Design the carrier that holds a flooded motor in the inlet of a thruster's duct. Measure from the middle plane of the duct's pockets, plus toward the nose.

Four pockets at 90° are 7.1 mm wide at their floors, with outer walls at radius 43 and floors at −4. Three have radial 2.7 mm holes at 0 for 2.5 x 10 mm screws through a 3.5 mm wall; the bottom one has none. The duct's bore radius is 41.3.

The motor's flange is 33 mm across with its nose-side face at +22. It has a 12 x 2.5 mm spigot, four M2.5 threads on a 24 mm circle at 45°, and a 3 mm locating hole 12 mm above the axis. A 6.5 mm cable sleeve leaves 11 mm below. A turning hub ends at −1.

The nose fairing meets you at +28, 39.3 mm across, with a lip 36.6 mm across that reaches 2 mm into you; its two 2.2 mm screws, 25 mm apart on the horizontal, need support at +37.

Loads: 50 N both ways, 0.56 N m. Sea water. 3,000 yearly.

Thrust toward the nose pulls the feet out of their pockets, and the bottom foot has no screw. Balance then puts 25 N on each side arm. The arms are elliptic, 5.5 mm thick, with a chord of 15.5 mm at the pod and 7.5 mm at the duct; bending stays near 5 MPa. Injection-moulded PC carries that easily.

The pod is a 40 mm shell, drafted both ways from the arms' line, where the mould parts. Its wall is 2.3 mm there, 1.8 mm at the hub's end and 1.1 mm round the fairing's lip. A 2.5 mm web takes the motor's spigot, screws and sleeve, and a small peg sets the motor's angle.

Each foot's leading end is tapered to find its pocket. The bottom foot's back is set in by 0.6 mm more, so the gate's vestige there clears the wall. The other three are drilled 2.15 mm, 7 mm deep, for thread-forming screws. Two posts rise 12.5 mm from the web for the fairing.

CAD program (build123d, mm):

```python
"""Motor mount.

z = 0 is the middle plane of the duct's pockets, with +z toward the nose and +y down, toward the bottom foot.
A size that ends in _AT is a station on the shaft, measured from the duct's outlet lip.
"""

import functools
from math import cos, radians, sin, tan
from build123d import *

DRAFT = 1
FINE_DRAFT = 0.5
LEAD_IN = 0.3
EDGE = 0.2
FIT_PLAY = 0.2  # between a moulded seat and what it locates
WATER_GAP = 1  # between the turning hub and the fixed pods
DUCT_D = 90
DUCT_WALL = 4
DUCT_L = 40
OUTLET_LIP = 2.5
INLET_LIP = 4
BORE_R = DUCT_D / 2 - DUCT_WALL
INLET_AT = DUCT_L - INLET_LIP
INLET_R = BORE_R + (INLET_AT - OUTLET_LIP) * tan(radians(FINE_DRAFT))
DOME_RIM_AT = 5
ARMS = 4
PAD_AT = 34.5
PAD_W, PAD_L, PAD_T = 7, 8, 2
PAD_R = BORE_R + PAD_T
PAD_OUTER_R = PAD_R - 0.15  # of the feet, clear of the pockets' walls
PAD_LEAD_IN = (0.8, 1.2, 2)  # of a foot: from its back, from each side, and along it
GATE_RELIEF = 0.6  # the bottom foot's back is set in so far, so that the gate's vestige on it clears the pocket's wall
ARM_SCREW_ANGLES = (0, 180, 270)
ARM_PILOT_D, ARM_PILOT_DEPTH = 2.15, 7
HUB_L = 27.5
HUB_END = 2
HUB_AT = DOME_RIM_AT + WATER_GAP
ROTOR_AT = HUB_AT + HUB_END
MAGNET_L = 16
MAGNET_AT = ROTOR_AT + 8.5
SHEET_T, SHEETS = 0.35, 46
STACK_L = SHEETS * SHEET_T  # pressed to this height within 0.2; a sheet is left out if the strip runs thick
STACK_AT = MAGNET_AT + MAGNET_L - STACK_L
BOARD_T = 1
BOARD_AT = STACK_AT + STACK_L + 3.5
CABLE_R = 11  # below the axis
JACKET_AT = BOARD_AT + BOARD_T + 3.5  # where the jacket ends in the resin
POTTED_L = 12  # of the jacket, abraded and degreased
GLAND_DEPTH = 4
SLEEVE_D = 6.5
WEB_AT = JACKET_AT + POTTED_L + GLAND_DEPTH  # where the flange lies on the mount's web
SPIGOT_D, SPIGOT_L = 12, 2.5
BASE_SCREW_CIRCLE = 24
BASE_SCREW_HOLE_D = 2.9
PEG_HOLE_D, PEG_HOLE_DEPTH, PEG_R = 3, 2.5, 12
ARM_ROOT = (5.5, 15.5)  # thickness at the pod, and chord
ARM_TIP = (5.5, 7.5)  # and at the duct
ARM_BLEND = 0.8
POD_D = 40
POD_WALL = 2.5
POD_L = 28
POD_WAIST = 9  # its widest line, where the arms stand
WEB_T, WEB_BLEND = SPIGOT_L, 0.8
POD_AT = HUB_AT + HUB_L + WATER_GAP
HOLE_PLAY = 0.3
NOSE_WALL = 2.5
LAP_L, LAP_PLAY = 2, 0.4
NOSE_D = POD_D - 2 * (POD_L - POD_WAIST) * tan(radians(DRAFT))
LAP_R = (NOSE_D - NOSE_WALL + LAP_PLAY / 2) / 2
NOSE_SCREW = (2.2, 9.5, 4.2, 1.8)
NOSE_SCREW_SPAN = 25
NOSE_BOSS_D, NOSE_BOSS_HOLE_D, NOSE_BOSS_CORE_D = 5, 1.95, 2.6
PIN_DRAFT = 0.6
WELL_Z = 9  # where the screw wells stand on the mount's bosses
ON_FACE = (Align.CENTER, Align.CENTER, Align.MIN)
UNDER_FACE = (Align.CENTER, Align.CENTER, Align.MAX)


def polar(r, angle):
    return r * cos(radians(angle)), r * sin(radians(angle))


def slope(length, angle=DRAFT):
    return length * tan(radians(angle))


BASE_SCREW_PLACES = [polar(BASE_SCREW_CIRCLE / 2, 45 + 90 * k) for k in range(4)]
NOSE_SCREW_PLACES = [polar(NOSE_SCREW_SPAN / 2, a) for a in (0, 180)]
CABLE_PLACE = (0, CABLE_R)
PEG_PLACE = (0, -PEG_R)


def half_section(points):
    """A closed (radius, z) outline, ready to revolve."""
    with BuildSketch(Plane.XZ) as section:
        with BuildLine():
            Polyline(points, close=True)
        make_face()
    return section.sketch


def circles(builder, r):
    """The round edges of that radius."""
    return builder.edges().filter_by(GeomType.CIRCLE).filter_by(lambda edge: abs(edge.radius - r) < 1e-4)


def spoke(root, tip, start, end, past):
    """A strut along +x of elliptic sections (thickness, chord) from start to end (radius, z), run on at both ends."""
    with BuildPart() as strut:
        for share in (-past[0] / (end[0] - start[0]), 1 + past[1] / (end[0] - start[0])):
            r, z, thickness, chord = (a + (b - a) * share for a, b in zip((*start, *root), (*end, *tip)))
            with BuildSketch(Plane((r, 0, z), x_dir=(0, 0, 1), z_dir=(1, 0, 0))):
                Ellipse(chord / 2, thickness / 2)
        loft(ruled=True)
    return strut.part


def radial(r, z):
    """One place for each arm screw, at that radius, with its z pointing outward."""
    return [Rot(0, 0, angle) * Pos(r, 0, z) * Rot(0, 90, 0) for angle in ARM_SCREW_ANGLES]


POD_BORE_R = POD_D / 2 - POD_WALL
PAD_Z = PAD_AT - POD_AT


def arm_foot(relief=0):
    """The foot at +x, drafted both ways from its middle; the end that enters the pocket is tapered."""
    back, side, lead = PAD_LEAD_IN
    with BuildPart() as foot:
        for z, off_back, off_side in ((-PAD_L / 2, back, side), (lead - PAD_L / 2, relief, 0), (0, relief, 0), (PAD_L / 2, relief, 0)):
            with BuildSketch(Plane.XY.offset(PAD_Z + z)):
                with Locations((BORE_R + slope(abs(z)), 0)):
                    Rectangle(PAD_OUTER_R - BORE_R - off_back - 2 * slope(abs(z)), PAD_W - 2 * (off_side + slope(abs(z))), align=(Align.MIN, Align.CENTER))
        loft(ruled=True)
    return foot.part


@functools.cache
def mount_moulding():
    """Pod with four swept arms, whose feet sit in the pockets of the duct's inlet, as they leave the mould."""
    web, taper = WEB_AT - POD_AT, POD_D / 2 - NOSE_D / 2
    boss = POD_L + WELL_Z - web
    arm = spoke(ARM_ROOT, ARM_TIP, (POD_D / 2, POD_WAIST), (INLET_R, PAD_Z), (POD_WALL / 2, PAD_T / 4))
    foot, gated_foot = arm_foot(), arm_foot(GATE_RELIEF)
    with BuildPart() as mount:
        revolve(half_section([
            (POD_BORE_R + slope(web), 0), (POD_D / 2 - taper, 0), (POD_D / 2, POD_WAIST), (NOSE_D / 2, POD_L),
            (LAP_R + slope(LAP_L), POD_L), (LAP_R, POD_L - LAP_L - EDGE), (POD_BORE_R + slope(POD_L - web - WEB_T - LAP_L), POD_L - LAP_L - EDGE), (POD_BORE_R, web + WEB_T),
            ((SPIGOT_D + FIT_PLAY) / 2, web + WEB_T), ((SPIGOT_D + FIT_PLAY) / 2, web + LEAD_IN),
            ((SPIGOT_D + FIT_PLAY) / 2 + LEAD_IN, web), (POD_BORE_R, web),
        ]), Axis.Z)
        fillet(circles(mount, POD_BORE_R), WEB_BLEND)
        with PolarLocations(0, ARMS):
            add(arm)
        fillet(mount.edges(Select.NEW), ARM_BLEND)
        with Locations(*[Rot(0, 0, angle) for angle in ARM_SCREW_ANGLES]):
            add(foot)
        with Locations(Rot(0, 0, 90)):
            add(gated_foot)
        # bosses for the nose cone, clocking peg and holes of the web
        with Locations((0, 0, web)):
            with Locations(*NOSE_SCREW_PLACES):
                Cone(NOSE_BOSS_D / 2 + slope(boss), NOSE_BOSS_D / 2, boss, align=ON_FACE)
                Cone(NOSE_BOSS_HOLE_D / 2 - slope(boss, PIN_DRAFT), NOSE_BOSS_HOLE_D / 2, boss, align=ON_FACE, mode=Mode.SUBTRACT)
                Cone(NOSE_BOSS_CORE_D / 2 + slope(boss - NOSE_SCREW[1]), NOSE_BOSS_CORE_D / 2, boss - NOSE_SCREW[1], align=ON_FACE, mode=Mode.SUBTRACT)
            with Locations(PEG_PLACE):
                Cone(PEG_HOLE_D / 2 - LEAD_IN, (PEG_HOLE_D - FIT_PLAY) / 2, PEG_HOLE_DEPTH - 1, align=UNDER_FACE)
            with Locations(*BASE_SCREW_PLACES):
                Cylinder(BASE_SCREW_HOLE_D / 2, WEB_T, align=ON_FACE, mode=Mode.SUBTRACT)
            with Locations(CABLE_PLACE):
                Cylinder((SLEEVE_D + HOLE_PLAY) / 2, WEB_T, align=ON_FACE, mode=Mode.SUBTRACT)
    return mount.part


@functools.cache
def make_motor_mount():
    moulding = mount_moulding()
    point = ARM_PILOT_D / 2 * tan(radians(31))
    with BuildPart() as mount:
        add(moulding)
        with Locations(*radial(PAD_OUTER_R, PAD_Z)):
            Cylinder(ARM_PILOT_D / 2, ARM_PILOT_DEPTH, align=UNDER_FACE, mode=Mode.SUBTRACT)
            with Locations((0, 0, -ARM_PILOT_DEPTH)):
                Cone(0, ARM_PILOT_D / 2, point, align=UNDER_FACE, mode=Mode.SUBTRACT)
    return mount.part


result = make_motor_mount()
```
